- Brings helium, 3.2 litres a second at 8 bar, through a compressor's domed cap into its fixed scroll. Gas at 20 bar surrounds it under the cap and must not leak in.
- Datum: floor of the scroll's upright bore, z up. The bore is 20 mm wide and 10 mm deep.
- A plastic check disc, with a flat face of 16.85 mm diameter, rises against the tube's lower end when the machine stops, and must seal there against 12 bar.
- Cap: steel, hole 20.25 mm, crossed between z = 20 and 31.
- Suction pipe: 16 mm outside, 13.6 mm inside, comes down on the same axis. It is joined by torch once the compressor stands in the cabinet.
- Steel bars beside the tube reach up to z = 78, their face 16.7 mm from its axis. The flame needs about 50 mm of free height above them. The compressor moves 1 mm.
- Test pressure 35 bar. Make 300 a year.

This tube is also a valve seat, so its lower end must be true. I turn it from P355 tube and grind the lower 40 mm to 20.03 mm. That length passes through the cap and presses into the scroll with 0.03 mm of interference, which keeps the two pressures apart. The cap is brazed round it.

The bore is 14 mm, a little over the pipe's own. Gas passes at 3.2 million mm³/s / 154 mm² = 21 m/s. The disc meets the end face on a ring 1.4 mm wide. Against 12 bar it presses with 1.2 × 154 = 185 N, or 2.7 MPa on that ring, which a hard plastic stands.

Above the ground part the outside grows to 22 mm. That leaves 3 mm of wall round the 16.1 mm brazing socket, and nearly 6 mm to the bars.

The tube is 133 mm long, so its top stands 55 mm above the bars, where the torch gets all round.

The model, in OpenSCAD:

```openscad
// Inlet tube.

$fn = 96;

STUB_FIT = 0.03;
LEAD_IN = 1;
INLET_SEAT = 20;
INLET_Z = 442;
// a height over the floor that the cabinet stands on, as INLET_Z is; the tube ends in free air, 55 over the steel bars, where the torch gets all round it
STUB_TOP = 575;
STUB_WALL = 4;
STUB_GROUND = 40;
SOCKET = 10;
BRAZE_PLAY = 0.1;

STUB_LONG = STUB_TOP - INLET_Z;
INLET_STUB = [22, INLET_SEAT, 16];  // outside, seat, tube

eps = 0.01;

// Revolves an outline of [diameter, z] about z.
module turned(points) {
    rotate_extrude()
        polygon([for (p = points) [p[0] / 2, p[1]]]);
}

// The outline of a pressed end at z, which grows to d upward, or downward if way is -1.
function lead_in(d, z, way = 1) = [[d - 0.6, z], [d, z + way * LEAD_IN]];

// Pressed into the fixed scroll through the cap, and brazed to the cap.
module stub(outside, seat, tube) {
    inside = outside - 2 * STUB_WALL;
    difference() {
        turned(concat(
            [[inside, 0]],
            lead_in(seat + STUB_FIT, 0),
            [
                [seat + STUB_FIT, STUB_GROUND],
                [outside, STUB_GROUND],
                [outside, STUB_LONG],
                [inside, STUB_LONG]
            ]
        ));
        translate([0, 0, STUB_LONG - SOCKET])
            cylinder(d = tube + BRAZE_PLAY, h = SOCKET + eps);
    }
}

stub(INLET_STUB[0], INLET_STUB[1], INLET_STUB[2]);
```
